Needed: a seal between a small two-pole socket and the cast box it is screwed to, on a motor that is hosed down and must hold IP67.

Everything is measured from the socket's centre. Its flange is 24 mm along the motor and 36 mm across it, with 3 mm corners. Four M3 screws sit 9 mm along and 15 mm across from the centre. The socket's back, 12 mm in diameter, reaches 0.5 mm under the flange. The box's top is milled flat, and its opening there is 21 mm along by 24 mm across.

Oily mist and water reach the joint. The flange should end up close to the metal, so that the screws stay tight. 12,000 a year.

Both faces are flat, so a flat gasket is enough, cut from sheet on a steel-rule die. NBR stands the oil.

It is 0.5 mm thick. Squeezed by a fifth it gives up only 0.1 mm, so little rubber is left under the screws to creep.

The outline follows the flange, 24 by 36 mm with 3 mm corners, because every bit of land is needed: in front of and behind the box's opening only 1.5 mm of metal is left to seal on. The four screw holes are 3.2 mm, which places the gasket closely and leaves 1.4 mm of rubber outside them.

The middle hole is 13 mm, just clear of the socket's 12 mm back, and not as large as the box's opening. The rubber then spans the opening as one broad sheet, which is easier to lay straight than a frame 1.5 mm wide.

The model, in CadQuery:

```python
"""Brake gasket."""

import cadquery as cq

TOWER_HOLE = 13
BRAKE_FLANGE, BRAKE_HOLES = (24, 36, 3), (18, 30)
SOCKET_CORNER = 3
GASKET = 0.5


def socket_flange(size, holes, screw, thickness, opening=0):
    flange = (
        cq.Workplane("XY")
        .rect(size[0], size[1])
        .extrude(thickness)
        .edges("|Z")
        .fillet(SOCKET_CORNER)
    )
    screws = (
        cq.Workplane("XY")
        .rarray(holes[0], holes[1], 2, 2)
        .circle(screw / 2 + 0.1)
        .extrude(thickness)
    )
    flange = flange.cut(screws)
    if opening:
        flange = flange.cut(cq.Workplane("XY").circle(opening / 2).extrude(thickness))
    return flange


gasket = socket_flange(BRAKE_FLANGE, BRAKE_HOLES, 3, GASKET, TOWER_HOLE)

result = gasket
```
